- Rotor of a small suction fan: 5 kPa at 25,000 rpm, always anticlockwise seen from the motor, damp air. 20,000 a year.
- Datum: the inner face of a separate front shroud, z = 0, with the motor toward +z. The shroud is 72 mm across with a 24 mm eye. It will be grooved, at most 0.6 mm deep, to suit the blades and joined to them for good.
- Motor shaft: 4 mm with a flat 1.55 mm from its axis, from a 6 mm shoulder at z = 8.4 down to z = 0.9. An M3 thread follows below, for a nut and a 7 mm washer.
- Housing: the lid's face is at z = 10.8, with screw heads at 15 mm radius down to z = 8.4, and the nearest side wall is 39.5 mm from the axis.
- It is balanced on its own motor by removing material.

Blade tips at about 35 mm radius run at 91 m/s. Density times speed squared is then 10 kPa, so half of it must become suction; a test has to confirm that. Nine blades lean back by 70° from eye to rim and are 1.2 mm thick at the back disc, across a 6 mm passage.

The rim runs at 94 m/s, which puts stress of the order of 1530 x 94² = 14 MPa into the disc. Glass-filled PBT carries that easily and moulds to shape in one shot.

- The blades stand on a 1.4 mm back disc and reach 0.6 mm past the shroud's face. Their tips can then be welded by ultrasound in its grooves.
- The bore is 0.04 mm under the shaft and has a flat, so the hub sits without play and cannot slip. It ends at z = 0.5, just past the shaft's step, so the nut clamps the hub against the shoulder.
- A ring 2.5 mm wide and 1 mm high on the rim is there to be trimmed for balance.

The part in build123d (millimetres):

```python
"""Impeller."""

import functools
import math
from build123d import *

DRAFT = 1
FINE_DRAFT = 0.6
IMPELLER_D, EYE_D, BLADES, BLADE_H, BLADE_T, BLADE_SWEEP = 72, 24, 9, 6, 1.2, 70
DISC_T = 1.4
BLADE_GROOVE = 0.6
BALANCE_LAND, HUB_GRIP = (2.5, 1), 0.04
HUB_D = 8
HUB_Z = 0.5
FAN_SHAFT = 4
FAN_FLAT = 1.55


def tan(angle):
    return math.tan(math.radians(angle))


def cos(angle):
    return math.cos(math.radians(angle))


def polar(r, angle, centre=(0, 0)):
    return centre[0] + r * cos(angle), centre[1] + r * cos(angle - 90)


HUB_TOP = BLADE_H + DISC_T + BALANCE_LAND[1]


def drafted(sketch, root, tip, angle=DRAFT):
    """The sketch, lying at height root, drawn out to height tip; it narrows by the draft on the way."""
    way = math.copysign(1, tip - root)
    solids = []
    for face in sketch.faces():
        solid = Solid.extrude(Pos(0, 0, root) * face, (0, 0, tip - root))
        sides = [f for f in solid.faces() if f.bounding_box().size.Z > abs(tip - root) / 2]
        solids.append(solid.draft(sides, Plane((0, 0, root), z_dir=(0, 0, way)), angle) if angle else solid)
    return solids[0] if len(solids) == 1 else Compound(solids)


def peg(d, root, tip, angle=FINE_DRAFT, at=(0, 0)):
    """A round boss or core pin, d across at its tip and wider toward its root."""
    plane = Plane((*at, root), z_dir=(0, 0, math.copysign(1, tip - root)))
    length = abs(tip - root)
    return Solid.make_cone(d / 2 + length * tan(angle), d / 2, length, plane) if angle else Solid.make_cylinder(d / 2, length, plane)


def level_edges(builder, z):
    return [e for e in builder.edges() if abs(e.bounding_box().min.Z - z) < 1e-4 and abs(e.bounding_box().max.Z - z) < 1e-4]


def flatted(d, flat, flats=1):
    """A round of diameter d with a flat toward +x, or one on each side."""
    with BuildSketch() as plan:
        Circle(d / 2)
        with PolarLocations(flat + d / 2, flats):
            Rectangle(d, d, mode=Mode.SUBTRACT)
    return plan.sketch


def blade_plan(t):
    """Blades that lean back from the turning direction."""
    inner, outer = EYE_D / 2 + 2.2, IMPELLER_D / 2 - 1.7
    spine = Edge.make_three_point_arc(*[(*polar(r, -BLADE_SWEEP * f), 0) for r, f in ((inner, 0), ((inner + outer) / 2, 0.55), (outer, 1))])
    with BuildSketch() as plan:
        with PolarLocations(0, BLADES):
            SlotArc(spine, t)
    return plan.sketch


def balance_land(root, way):
    """A ring on the rim, which the balancing machine trims."""
    width, high = BALANCE_LAND
    return drafted(Face(Wire.make_circle(IMPELLER_D / 2), [Wire.make_circle(IMPELLER_D / 2 - width)]), root, root + way * high, 0)


@functools.cache
def make_impeller():
    with BuildPart() as impeller:
        add(peg(IMPELLER_D, BLADE_H, BLADE_H + DISC_T, 0))
        add([balance_land(BLADE_H + DISC_T, 1), peg(HUB_D + 3, BLADE_H + DISC_T, HUB_TOP, 0)])
        add(peg(HUB_D, BLADE_H, HUB_Z, 3))
        fillet([e for e in level_edges(impeller, BLADE_H) if e.radius < EYE_D / 2], 2)
        add(drafted(blade_plan(BLADE_T), BLADE_H, -BLADE_GROOVE, FINE_DRAFT))
        add(drafted(flatted(FAN_SHAFT - HUB_GRIP, FAN_FLAT + 0.02), HUB_TOP, HUB_Z, 0), mode=Mode.SUBTRACT)
        add(lead_in(FAN_SHAFT - HUB_GRIP, HUB_TOP, -1), mode=Mode.SUBTRACT)
    return impeller.part


def lead_in(d, mouth, way):
    return peg(d, mouth, mouth + 0.3 * way, 45)


result = make_impeller()
```
